Each pole of a 100 A breaker has a swinging arm, 300,000 a year, that carries the current from a braid at its tail to a 4 × 7 mm contact tip, through 10,000 operations. With the breaker open, and measured forward and outward from the arm's 3 mm pin, the tip's seat faces the panel at (31, 1.7) mm, its front end tilted 17.7° outward; a spring wire presses inward at (20.5, 9.75) mm, and in the middle pole a 3.5 mm stop pin is centred at (15, 11.5) mm and a 3 mm toggle pin at (14.5, -0.5) mm. There too, at full reset, the rounded ends of the toggle's two upper links, 2.2 mm apart, fold inward as far as (-0.5, 4.54) mm. The spring holds the tail against a flat of the crossbar, 5.5 mm wide, at (-9.5, 0.75) mm, until the tip lands and the arm yields by up to 7°; the braid arrives at (-13.5, -5) mm, and the carrier's steel cheeks stand 3.2 mm apart.

The arm is conductor and lever at once, so it is blanked from 3 mm copper and silver plated. That thickness leaves 0.1 mm to each cheek, which guides the arm without binding. All the shape lies in the flat blank, so no bend is needed.

The toggle pin lies in the straight path from pivot to tip. The arm therefore arches over it, with 0.7 mm to spare, and yielding moves it further away. The narrowest section, on the rise, is about 7 × 3 = 21 mm², so 100 A makes 4.8 A/mm².

The outer edge is straight where the stop pin and the spring wire bear. Over the pivot it dips to 4.2 mm, under the folded links, and clears them by 0.3 mm at full reset. A dip to 4.5 mm would clear them by only 0.04 mm. That is less than the scatter of a blanked edge, so some arms would rub. The deeper dip still keeps more than 21 mm² beside the pin hole. The tail's edge lies flat under the crossbar, which sets the arm's rest angle. The tip's seat is 7.3 mm long and tilted 17.7°, so the tip meets the fixed contact squarely after that much swing.

The pin hole is 2.95 mm, a press fit on the 3 mm pin, so the pin turns in the steel cheeks and not in soft copper.

The model, in build123d:

```python
"""Contact arm."""

from build123d import *

CUT = Mode.SUBTRACT
STRAP_T = 2
LINE_Z = 9
TIP_T = 1.5
ARM_T = 3
CONTACT = Vector(181, LINE_Z + STRAP_T + TIP_T)
CROSSBAR = Vector(143, 28)
ARM_PIVOT = Vector(152.5, 24.5)
STOP_PIN = Vector(167.5, 36)
TOUCH = 17.7
SQUARE = 5.5
PIN_D = 3
STAY_D = 3.5


def swung(point, pivot, angle):
    return pivot + (Vector(point) - pivot).rotate(Axis.Z, angle)


def outline(corners, r, holes=()):
    """A blank through corners (u, v) of radius r, or (u, v, own radius), less holes (centre, d)."""
    corners = [(c.X, c.Y) if isinstance(c, Vector) else c for c in corners]
    with BuildSketch() as blank:
        with BuildLine():
            FilletPolyline([c[:2] for c in corners], radius=[(*c, r)[2] for c in corners], close=True)
        make_face()
        for at, d in holes:
            with Locations(at):
                Circle(d / 2, mode=CUT)
    return blank.sketch


def plates(blank, starts, t, origin=Vector(), mode=Mode.ADD):
    """A side-view blank, t thick along X from each start, with its origin on the X axis."""
    extrude([(Plane.YZ.offset(x) * Pos(-origin) * blank).face() for x in starts], t, (1, 0, 0), mode=mode)


ARM_FRONT = STOP_PIN.Y - STAY_D / 2

seat = [swung(CONTACT + Vector(u, TIP_T), CROSSBAR, TOUCH) for u in (4.5, -4.5)]
tail = CROSSBAR.Y - SQUARE / 2
with BuildPart() as arm:
    plates(outline([(139, 17.5), (139, tail), (147, tail), (150, 28.7), (155, 28.7, 5), (165, ARM_FRONT, 5), (186.5, ARM_FRONT), *seat, (172, 26.2, 5), (164.5, 26.2, 3), (156, 18.5, 5)],
                   1.5, [(ARM_PIVOT, PIN_D - 0.05)]), [-ARM_T / 2], ARM_T, ARM_PIVOT)

result = arm.part
```
